Please design the outer shape of an insect-like robot leg. Two facing plates, 4 mm apart, make one leg; this is one of them, and the other is its mirror image. Datum is the hip ball's centre, midway between the plates, x outward and y up.

Three greased 5 mm balls are trapped between the plates and must turn freely: at (0,0), at (5,33.9), and one that slides between (10.5,50.3) and (15.7,48.1). The crank, a 2 mm rod, runs between the plates through the two upper balls, and nothing may touch it there. A 2 mm pin turns at (77.9,-28) and carries a 5 mm roller, which alone may touch the floor. A sensor plug, 5 mm wide and 11 long, starts at (41,21.3) and points 52° below outward; the 5 mm beyond it hold a sensor in a soft 4.3 mm sleeve.

The foot carries 1.3 N in walking, and about 19 N if a child blocks it. A neighbouring leg passes 14 mm away, centre to centre. We need 6,000 a year, for indoor use.

At 2 mm off its centre a 5 mm ball is 3.0 mm across, so plain 3.1 mm holes make the seats, and a slot of the same width lets the third ball slide. That needs only flat sheet: 2 mm acrylic, laser cut. The leg is then 8 mm thick, and 10.6 mm over the 1.3 mm screw heads on both sides, which clears its neighbour by 3.4 mm.

Four 2.2 mm screw holes take spacers: beside the hip, between the two upper balls, behind the sensor plug and near the foot. The second stands beside the crank: even with the third ball at the outer end of its slot, the hole is 3.1 mm from the rod's axis, which leaves 0.5 mm between the rod and a 3.2 mm spacer. The lower leg narrows to about 4.5 mm where the foot begins. There 19 N at 19 mm gives 360 N mm, or about 32 MPa in the two engraved plates; acrylic stands twice that, so looks can decide the outline. The claw ends 2 mm under the pin, which leaves the roller 0.5 mm proud.

The 4 mm gap squeezes the sensor's sleeve and so holds it. Seven engraved lines, 0.3 mm wide and deep, draw the insect's joints in the same laser pass.

The model, in FreeCAD:

```python
"""Leg plate A. z = 0 is its inner face, 2 mm from the hip ball's centre; the engraved face is the outer one."""

import FreeCAD as App
import Part
from FreeCAD import Vector

SHEET = 2
GROOVE_W, GROOVE_DEEP = 0.3, 0.3
SCREW_HOLE = 2.2
BALL_SEAT = 3.1
PIN_HOLE = 2.2
LEG_SPACERS = [(2.2, 7.1), (11.8, 37.8), (32.4, 32.2), (66.2, -22.6)]
THIGH_BALL = (5, 33.9)
KNEE_SLOT = [(10.5, 50.3), (15.7, 48.1)]
FOOT = (77.9, -28)
LEG_JOINTS = [  # outer and inner end of each engraved joint, from the knee down
    ((16.8, 51.9), (15.5, 42)), ((49.3, 15.8), (44.3, 13.2)), ((60.8, -12.7), (56.6, -14.2)),
    ((65, -18.3), (61, -20.3)), ((68.7, -22.9), (66, -25.7)), ((73.8, -25.8), (72.8, -29))]
COXA = [(-3, 4.4), (1, 4.7), (5.3, 2.2)]
THIGH_BACK = [(-1.1, 17), (1.5, 30), (3.6, 40), (5.6, 46.5), (8, 51.3), (10.6, 53.3), (13.6, 53.7)]
THIGH_FRONT = [(14.3, 37.2), (11.1, 24), (7.6, 10)]
HIP_END = [(3.4, -2.2), (0, -4.1), (-3.5, -1.5)]
SEGMENT_BACKS = [[(22, 46.7), (30, 38.2), (40, 27.5), (46.3, 20.5)], [(50.8, 14.7), (53.3, 9.3), (56, 2), (59, -7.5)],
                 [(63.2, -15.1)], [(67.4, -20.1)], [(71.5, -23.9)]]
SEGMENT_FRONTS = [[(22, 35.2), (30, 26.6), (37, 19.1), (41, 15.2)], [(47, 8), (50, 1.8), (52.6, -5.3), (55, -12)],
                  [(59, -18.4)], [(63.6, -24)], [(69.8, -28.4)]]
CLAW = [(77.6, -25.7), (79.7, -26.7), (79.9, -28.8), (78, -30), (75.5, -29.6)]


def bowed(a, b, bow):
    """Three points of an arc from a to b that bows to the left."""
    across = Vector(a[1] - b[1], b[0] - a[0], 0).normalize() * bow
    return a, ((a[0] + b[0]) / 2 + across.x, (a[1] + b[1]) / 2 + across.y), b


LEG_LINES = [COXA, bowed(*LEG_JOINTS[0], 0.7), *(bowed(*ends, 0.4) for ends in LEG_JOINTS[1:])]


def spline(*points):
    curve = Part.BSplineCurve()
    curve.interpolate([Vector(x, y, 0) for x, y in points])
    return curve.toShape()


def hole(point, diameter):
    return Part.makeCylinder(diameter / 2, SHEET, Vector(point[0], point[1], 0))


def straight_slot(start, end, width):
    """Face of a round-ended slot between two end centres."""
    a, b = Vector(*start, 0), Vector(*end, 0)
    along = (b - a).normalize() * (width / 2)
    side = Vector(-along.y, along.x, 0)
    return Part.Face(Part.Wire([
        Part.Arc(a + side, a - along, a - side).toShape(),
        Part.LineSegment(a - side, b - side).toShape(),
        Part.Arc(b - side, b + along, b + side).toShape(),
        Part.LineSegment(b + side, a + side).toShape()]))


def arc_slot(points, width):
    """Face of a round-ended slot along the arc through three points."""
    a, m, b = [Vector(x, y, 0) for x, y in points]
    center = Part.Arc(a, m, b).toShape().Curve.Center
    out_a, out_m, out_b = [(p - center).normalize() * (width / 2) for p in (a, m, b)]
    tip_a = Vector(-out_a.y, out_a.x, 0)
    if tip_a.dot(a - b) < 0:
        tip_a = tip_a * -1
    tip_b = Vector(-out_b.y, out_b.x, 0)
    if tip_b.dot(b - a) < 0:
        tip_b = tip_b * -1
    return Part.Face(Part.Wire([
        Part.Arc(a + out_a, m + out_m, b + out_b).toShape(),
        Part.Arc(b + out_b, b + tip_b, b - out_b).toShape(),
        Part.Arc(b - out_b, m - out_m, a - out_a).toShape(),
        Part.Arc(a - out_a, a + tip_a, a + out_a).toShape()]))


def grooves(lines):
    cuts = []
    for points in lines:
        slot = arc_slot(points, GROOVE_W)
        slot.translate(Vector(0, 0, SHEET - GROOVE_DEEP))
        cuts.append(slot.extrude(Vector(0, 0, SHEET)))
    return cuts


outline = [
    spline(COXA[2], *HIP_END, COXA[0]),
    spline(COXA[0], *THIGH_BACK, LEG_JOINTS[0][0]),
    spline(LEG_JOINTS[0][1], *THIGH_FRONT, COXA[2])]
for upper, lower, back, front in zip(LEG_JOINTS, LEG_JOINTS[1:], SEGMENT_BACKS, SEGMENT_FRONTS):
    outline.append(spline(upper[0], *back, lower[0]))
    outline.append(spline(upper[1], *front, lower[1]))
outline.append(spline(LEG_JOINTS[-1][0], *CLAW, LEG_JOINTS[-1][1]))
plate = Part.Face(Part.Wire(Part.sortEdges(outline)[0])).extrude(Vector(0, 0, SHEET))

holes = [hole(p, SCREW_HOLE) for p in LEG_SPACERS]
holes += [hole(p, BALL_SEAT) for p in ((0, 0), THIGH_BALL)]
holes.append(straight_slot(*KNEE_SLOT, BALL_SEAT).extrude(Vector(0, 0, SHEET)))
holes.append(hole(FOOT, PIN_HOLE))
plate = plate.cut(holes)
plate = plate.cut(grooves(LEG_LINES))

result = plate
Part.show(result)
```
